Fourteen 18650 cells stand upright in a scooter's sealed battery, and one of these parts spaces them at each end. With the cells' ends at 0, the case's floor is 1.6 mm beyond, and that gap also has to pass flat copper links 8 mm wide, which run from cell centre to cell centre.

Cells stand on a 19.6 mm pitch in three columns of four, plus two in front, set between the columns and 17 mm ahead of the first row. They may be up to 18.6 mm across. Between the rows, ribs of the case reach in to 26.6 mm from the centre line, and beside the third row of three its side walls are dented in to 30.35 mm at the lower end. A circuit board begins 12.8 mm behind the last row's centres. Deep water can press the lid down on the upper end, and the load must pass on without touching the links. Resin is poured round the lower end. We use 20,000 a year.

One shape serves both ends, turned over, because the layout is symmetrical about its middle. I mould it in flame-retardant PC-ABS, since it touches the cells.

A plate 3 mm high has fourteen 18.7 mm pockets right through, which take the fattest cell and leave 0.9 mm between neighbours. The outline follows the cells in scallops and so clears the case's ribs. At its widest it reaches 30.1 mm from the centre line, which leaves about 0.25 mm to the dented walls, so the scallops can't grow there.

The load goes through six round pads, each in the gap between four cells and 1.6 mm high. They are 10.9 mm across at the tip, so they reach about 0.8 mm over each cell's edge and stop it axially. The same size leaves about 0.3 mm beside an 8 mm link. The lid presses on pads, the pads on cell rims, and the lower pads on the floor. A narrow bar catches the front two cells. The pads are cored to keep the plastic thin.

CAD program (CadQuery, mm):

```python
"""Cell holder. The cells' ends lie at z = 0, on pads that leave lanes for the strips."""

from math import radians, sin, tan
import cadquery as cq

DRAFT = 1.0
PIN_DRAFT = 0.6
PACK_FLOOR = 3
CELL_PITCH = 19.6
CELL_Z = 4.6
CELL_ROW_Y = -41.2
CELL_POCKET_D = 18.7
NOSE_ROW_Y = round(CELL_ROW_Y - CELL_PITCH * sin(radians(60)), 1)
CELL_ROWS = [CELL_ROW_Y + k * CELL_PITCH for k in range(4)]
CELL_PAIRS = [[(column * CELL_PITCH, CELL_ROWS[row + k]) for k in (0, 1)] for column, row in ((-1, 2), (-1, 0), (1, 0), (0, 0), (0, 2), (1, 2))]
CELL_PAIRS += [[(side * CELL_PITCH / 2, NOSE_ROW_Y) for side in (-1, 1)]]
HOLDER_H = 3
HOLDER_PAD_D = 10.9
NOSE_PAD = (NOSE_ROW_Y - 9.8, NOSE_ROW_Y - 7.6)


def slope(degrees):
    return tan(radians(degrees))


def posts(points, d, tip, root, draft=PIN_DRAFT):
    """Drafted bosses or core pins along z: d at the tip, growing toward the root above it."""
    length = root - tip
    post = cq.Solid.makeCone(d / 2, d / 2 + length * slope(draft), length, cq.Vector(0, 0, tip))
    return cq.Workplane("XY").pushPoints(points).eachpoint(lambda loc: post.moved(loc))


def pad(corner, opposite, tip, root, draft=PIN_DRAFT):
    """A drafted block or rib along z: from corner to corner at its tip, growing toward its root above it."""
    (x0, y0), (x1, y1) = corner, opposite
    g = (root - tip) * slope(draft)
    return (
        cq.Workplane("XY", origin=((x0 + x1) / 2, (y0 + y1) / 2, root))
        .rect(x1 - x0 + 2 * g, y1 - y0 + 2 * g)
        .extrude(tip - root, taper=draft)
    )


def holder_pads():
    return [(side * CELL_PITCH / 2, y + CELL_PITCH / 2) for side in (1, -1) for y in CELL_ROWS[:-1]]


cells = [cell for pair in CELL_PAIRS for cell in pair]
webs = [*holder_pads(), (0, NOSE_ROW_Y + 5.7), *((side * CELL_PITCH / 2, CELL_ROW_Y - 5.7) for side in (1, -1))]

profile = (
    cq.Sketch()
    .push(cells)
    .circle(CELL_PITCH / 2 + 0.7)
    .reset()
    .push(webs)
    .circle(5)
    .reset()
    .clean()
    .push(cells)
    .circle(CELL_POCKET_D / 2, mode="s")
    .reset()
)

holder = (
    cq.Workplane("XY")
    .placeSketch(profile)
    .extrude(HOLDER_H)
    .union(posts(holder_pads(), HOLDER_PAD_D, PACK_FLOOR - CELL_Z, 0, DRAFT))
    .cut(posts(holder_pads(), 5.4, PACK_FLOOR - CELL_Z - 1, HOLDER_H + 1, 2))
    .union(pad((-11, NOSE_PAD[0]), (11, NOSE_PAD[1]), PACK_FLOOR - CELL_Z, 0))
)

result = holder
```
